A flexible steel shaft drives a boat's propeller. Its front end must be held in a rotating coupler, and released at the waterside without unsoldering or cutting anything.

- Shaft end: 4.76 mm diameter, soldered solid, round and plain.
- Coupler pocket: 6.35 mm bore, 14.5 mm deep, with a flat bottom that has a 5 mm hole.
- Two M4 set screws enter the pocket from one side, 4 and 10 mm from its bottom.
- Carries 0.7 N m at peak and 56 N of thrust into the pocket, at up to 29,600 rpm.
- Must not creep out of the pocket or turn in it.
- Water and grease, sometimes salt.
- One per boat, 300 boats a year.

Set screws straight onto a wound shaft would bruise it and grip at two points. A slit sleeve between them spreads the grip along the shaft. 0.7 N m at a radius of 2.38 mm needs 294 N of friction; the screws are estimated to give about twice that, to be tested.

The sleeve is turned from 303 stainless, 6.32 mm outside and 4.76 inside, so the wall is 0.78 mm and bends shut easily. It fills the pocket's 14.5 mm, and its end rests on the bottom to pass on the thrust. One 0.5 mm slit, milled along its whole length a quarter turn from the screws, lets it close.

The screws sit in a milled flat 0.3 mm deep and 10.2 mm long. They span 10 mm over their threads, but their flat points are chamfered to 2.5 mm, which leaves 9.1 mm at the height of the flat's shoulders. If the grip slips, the sleeve can creep about 0.55 mm before a shoulder stops it; the flat's floor stops it turning. A chamfer in the rear of the bore leads the shaft in.

CAD program (CadQuery, mm):

```python
"""Collet."""

import cadquery as cq

MOTOR_SHAFT_L = 18
COUPLER_L = 26
COUPLER_Z = 7
COUPLER_GRUBS = (5, 15.5, 21.5)
COUPLER_SEAT = MOTOR_SHAFT_L - COUPLER_Z + 0.5
COUPLER_BORE = 6.35
CABLE_D = 4.76
COLLET_D, COLLET_L, COLLET_SLIT, COLLET_FLAT = COUPLER_BORE - 0.03, COUPLER_L - COUPLER_SEAT, 0.5, (0.3, 10.2)  # estimated to hold 1.4 N m or 600 N, not both at once; to be tested


def half_section(*points):
    """The sketch of a turned piece through (diameter, z) points."""
    return cq.Workplane("XZ").polyline([(d / 2, z) for d, z in points]).close()


COLLET_FLAT_Z = sum(COUPLER_GRUBS[1:]) / 2 - COUPLER_SEAT

flat = cq.Workplane("XY", origin=(0, COLLET_D / 2, COLLET_FLAT_Z)).box(COLLET_D, 2 * COLLET_FLAT[0], COLLET_FLAT[1])
slit = cq.Workplane("XY", origin=(-COLLET_D / 2, 0, 0)).box(COLLET_D, COLLET_SLIT, COLLET_L, centered=(True, True, False))

collet = (
    half_section((CABLE_D, 0), (COLLET_D - 0.6, 0), (COLLET_D, 0.3), (COLLET_D, COLLET_L), (CABLE_D + 0.8, COLLET_L), (CABLE_D, COLLET_L - 0.4))
    .revolve(360, (0, 0, 0), (0, 1, 0))
    .cut(flat)
    .cut(slit)
)

result = collet
```
